- Housing on the side of a drill's head for the spring that lifts the quill, a damper and a switch, all on the feed shaft's axis.
- Depths count outward from the head's face, which has three M6 threads on a 126 mm circle.
- Spring: spiral strip 30 × 1 × 4,000 mm, at 1 to 31 mm, wound on a 25 mm shaft. Its outer tail, 1 mm thick, must be held against 7 N m. The preload must be adjustable.
- Damper: 57 mm diameter, 14 mm thick, ears 79 mm across, two M4 screws 68 mm apart. Its outer face seats at 47 mm.
- Switch: M12 × 1 neck, 7 mm long, shoulder at 61 mm. A rod in the shaft works it from inside.
- Chips, coolant and knocks from outside.
- 300 a year.

Everything inside sits on one axis, so I turn the case from cast iron bar. At 300 a year that saves a pattern. It is painted like the head.

The bore steps down with depth. The first 32 mm are 104 mm wide, for the spring. The strip fills 4,000 mm² of the 8,000 mm² between shaft and wall, which leaves the coils room to wind and unwind. Next comes an 82 mm room for the damper's ears, down to its seat at 47 mm. The end wall is 7 mm thick and takes the M4 threads. A 28 mm boss carries the switch's shoulder out to 61 mm.

The spring's tail hooks into a slot 4.8 mm wide through the 5 mm wall. It pulls with about 7 N m / 52 mm = 135 N. The slot is open toward the head, so the case slides on over the spring. Left open, it would let in chips and coolant: the tail fills 1 mm of its width, which leaves a gap of 3.8 mm over a length of 34 mm. So once the preload is set and the screws are in, I have the slot filled flush with silicone sealant, through the wall and the flange. The sealant also sticks to the head and the tail, so it is cut out before the case is turned or taken off, and renewed afterwards.

The three holes in the 140 mm flange are evenly spaced. Turning the case by a third of a turn changes the preload. With the screws out, a hand on a smooth wall would have to hold up to 7 N m, which is 7 N m / 57 mm = 123 N. If the hand slipped, the case would spin back; if the case came off the head, the strip would fly out. So the case has three 8.5 mm holes for an 8 mm bar, 10 mm deep, in the 16 mm wall round the damper. They lie 42 mm from the head, midway between the screws.

First the quill is locked, as the spring carries it, and the switch is taken out, as its cable would wind up. The bar then holds the case while the screws are out, and the other hand presses the case to the head. The quill lock stands 25 mm in front of the case, so the bar goes in at the back, above or below, and swings round behind. It lets the spring down by thirds of a turn, with the screws put back after each, before the case comes off.

CAD program (build123d, mm):

```python
"""Spring case."""

from math import cos, radians, sin
from build123d import *

CUT = Mode.SUBTRACT
RIGHT = (1, 0, 0)
LEFT = (-1, 0, 0)
BACK = (0, 1, 0)
UP = (0, 0, 1)
DOWN = (0, 0, -1)
HERE = Location()


class Screws:
    """Screws of one size; each place: under the head, z toward the head."""

    def __init__(self, kind, d, length, grip, places):
        self.kind, self.d, self.length, self.grip, self.places = kind, d, length, grip, places


def at(x, y, z, way=UP):
    """A place whose z axis points that way; its x axis is the machine's x, or y if it points sideways."""
    return Location(Plane((x, y, z), x_dir=BACK if way[0] else RIGHT, z_dir=way))


def polar(r, angle, centre=(0, 0)):
    return centre[0] + r * cos(radians(angle)), centre[1] + r * sin(radians(angle))


def circle_of(place, d, angles):
    return [place * Pos(*polar(d / 2, a)) for a in angles]


CLEARANCE = {3: 3.4, 4: 4.5, 5: 5.5, 6: 6.6, 8: 9, 10: 11, 12: 13.5, 16: 17.5}
CAP_HEAD = {3: (5.5, 2.5), 4: (7, 3), 5: (8.5, 4), 6: (10, 5), 8: (13, 6), 10: (16, 8), 12: (18, 10), 16: (24, 14)}  # ISO 4762: head, key
RACK_M = 2.5
DOG_SLOT = 4.763
HEAD_HALF = 105
RACK_FLAT = 42
QUILL_TEETH = 15
QUILL_SHIFT = 0.5
CROSS_Z = 95
CROSS_Y = RACK_FLAT + RACK_M * (QUILL_TEETH / 2 + QUILL_SHIFT - 1)
DAMPER_ROOM = 82
DAMPER_SEAT = 47
SPRING_CASE, SPRING_HOOK, SPRING_ROOM, SPRING_W = at(-HEAD_HALF, CROSS_Y, CROSS_Z, LEFT), at(0, 1 - DOG_SLOT / 2, 0, LEFT), 104, 30
SWITCH_NECK, SWITCH_SEAT = 12, DAMPER_SEAT + 14  # of the handle switch on the spring case
DAMPER_AT = SPRING_CASE * at(0, 0, DAMPER_SEAT, DOWN)
DAMPER_SCREWS = Screws("ISO7045", 4, 8, 1.6, circle_of(DAMPER_AT * Pos(0, 0, 1.6), 68, (90, 270)))
SPRING_CASE_SCREWS = Screws("ISO4762", 6, 16, 6, circle_of(SPRING_CASE * Pos(0, 0, 6), 126, (0, 120, 240)))
BAR_HOLE, BAR_HOLES = (8.5, 10), [Rot(0, 0, a) * at(SPRING_ROOM / 2 + 5, 0, 42, RIGHT) for a in (60, 180, 300)]  # diameter and depth, for an 8 mm bar that holds the wound spring; midway between the screws


def listed(places):
    return [places] if isinstance(places, Location) else list(places)


def outline(points, r=0):
    """A polygon as a sketch; a third number rounds that corner, r all the others."""
    if sum(a[0] * b[1] - a[1] * b[0] for a, b in zip(points, [*points[1:], points[0]])) < 0:
        points = points[::-1]
    with BuildSketch() as sketch:
        Polygon(*[p[:2] for p in points], align=None)
        for p in points:
            if radius := p[2] if len(p) > 2 else r:
                fillet(sketch.vertices().sort_by_distance((*p[:2], 0))[0], radius)
    return sketch.sketch


def prism(section, z0, z1, places=HERE, mode=Mode.ADD, r=0):
    """Extrudes a sketch, or a list of corners, from z0 to z1 at each place."""
    section = outline(section, r) if isinstance(section, list) else section
    with BuildPart() as tool:
        extrude(Pos(0, 0, z0) * section, z1 - z0, dir=UP)
    add([p * s for p in listed(places) for s in tool.solids()], mode=mode)


def spun(points, places=HERE, mode=Mode.ADD):
    """Revolves a section of (radius, z) corners about the z axis of each place."""
    with BuildPart() as tool:
        revolve(Plane.XZ * outline(points), Axis.Z)
    add([p * tool.part for p in listed(places)], mode=mode)


def disc(d, z0, z1, places=HERE, mode=Mode.ADD):
    with Locations(*[p * Pos(0, 0, (z0 + z1) / 2) for p in listed(places)]):
        Cylinder(d / 2, abs(z1 - z0), mode=mode)


def bore(d, z0, z1, places=HERE):
    disc(d, z0, z1, places, CUT)


def drilled(d, depth, places=HERE, start=0):
    """A blind hole down the z axis of each place, which ends in the drill's point."""
    spun([(0, start), (d / 2, start), (d / 2, -depth), (0, -depth - 0.3 * d)], places, CUT)


def turned(z0, steps, places=HERE, edge=0.5):
    """A stepped round from z0: each step is a diameter and the z at which it ends. Both ends are chamfered."""
    points, z = [], z0
    for d, end in steps:
        points += [(d / 2, z), (d / 2, end)]
        z = end
    first, last = points[0][0], points[-1][0]
    spun([(0, z0), (first - edge, z0), (first, z0 + edge), *points[1:-1], (last, z - edge), (last - edge, z), (0, z)], places)


def seen_from(origin, places):
    return [origin.inverse() * p for p in listed(places)]


def thread_for(screws, origin=HERE):
    """Threads right through a wall."""
    bore(screws.d, -screws.length - 4, -screws.grip, seen_from(origin, screws.places))


def holes_for(screws, origin=HERE, sunk=0):
    """Clearance holes, countersunk for such screws, or counterbored if sunk is given."""
    places, d = seen_from(origin, screws.places), screws.d
    bore(CLEARANCE[d], -screws.grip, 0, places)
    if screws.kind == "ISO10642":
        spun([(0, 0), (1.12 * d, 0), (0, -1.12 * d)], places, CUT)
    if sunk:
        bore(CAP_HEAD[d][0] + 1, 0, sunk, places)


def slot(length, width):
    with BuildSketch() as sketch:
        SlotOverall(length, width, rotation=90)
    return sketch.sketch


with BuildPart() as part:
    turned(0, [(140, 6), (SPRING_ROOM + 10, DAMPER_SEAT + 7), (28, SWITCH_SEAT)], edge=1)
    bore(SPRING_ROOM, 0, SPRING_W + 2)
    bore(DAMPER_ROOM, 0, DAMPER_SEAT)
    bore(SWITCH_NECK, 0, SWITCH_SEAT)
    prism(slot(2 * SPRING_W + 8, DOG_SLOT), 50, 71, SPRING_HOOK, CUT)  # filled with silicone sealant once the preload is set
    holes_for(SPRING_CASE_SCREWS, SPRING_CASE)
    thread_for(DAMPER_SCREWS, SPRING_CASE)
    drilled(*BAR_HOLE, BAR_HOLES, start=1)

result = part.part
```
